A bathroom cabinet's door needs a board to carry its mirror, a 550 x 700 x 3 mm sheet with 22 mm corner radii, taped over the front. Three hinge plates sit on the rear, each held by two 6.3 mm Euro screws that reach 9 mm into the board. From the hinged edge and lower edge, the screws stand at 77 mm across and at heights 109, 141, 334, 366, 559 and 591. Users open the door by hooking a finger behind its free edge. A 50 N push there on the open door pulls each screw with about 270 N. Board and mirror together should stay below 7.5 kg, in steam; 20,000 a year.

The screws and the mass limit settle the thickness between them. Nine millimetres of screw need a 9.5 mm hole, and a 12 mm board leaves 2.5 mm between that hole and the front face. At 12 mm the board weighs about 3.5 kg and the mirror 2.9 kg, together 6.4 kg.

MDF is flat enough for taped glass, holds the coarse Euro thread in 5 mm pilot holes, and can be painted on every edge against steam. The 9 mm bite is short, so the 270 N pull needs a test.

The outline follows the mirror exactly, including the 22 mm corners, so that neither stands proud. The rear edge is rounded to 1 mm all round, because fingers pull on it. The router does the holes, outline and rounding.

The model, in CadQuery:

```python
"""Door."""

import cadquery as cq

WIDTH = 516
HEIGHT = 660
BOARD = 16
INSIDE = WIDTH - 2 * BOARD
DOOR_W = 550
DOOR_H = 700
DOOR_T = 12
DOOR_R = 22
DOOR_EDGE_R = 1
DOOR_EDGE = (DOOR_W - INSIDE) / 2
DOOR_DROP = (DOOR_H - HEIGHT) / 2
DOOR_PILOT_D, DOOR_PILOT_DEPTH = 5, 9.5  # system 32 holes for Euro screws
HINGE_PITCH = 225
HINGE_ZS = [HEIGHT / 2 + i * HINGE_PITCH for i in (1, 0, -1)]
PLATE_X, PLATE_SCREW_PITCH = -44, 32  # system 32 plate holes
DOOR_PILOTS = [(DOOR_EDGE - PLATE_X, DOOR_DROP + z + i * PLATE_SCREW_PITCH / 2) for z in HINGE_ZS for i in (1, -1)]

door = (
    cq.Workplane("XY", origin=(0, 0, -DOOR_T))
    .box(DOOR_W, DOOR_H, DOOR_T, centered=False)
    .edges("|Z")
    .fillet(DOOR_R)
    .faces(">Z")
    .edges()
    .fillet(DOOR_EDGE_R)
    .faces(">Z")
    .workplane(origin=(0, 0, 0))
    .pushPoints(DOOR_PILOTS)
    .hole(DOOR_PILOT_D, DOOR_PILOT_DEPTH)
)

result = door
```
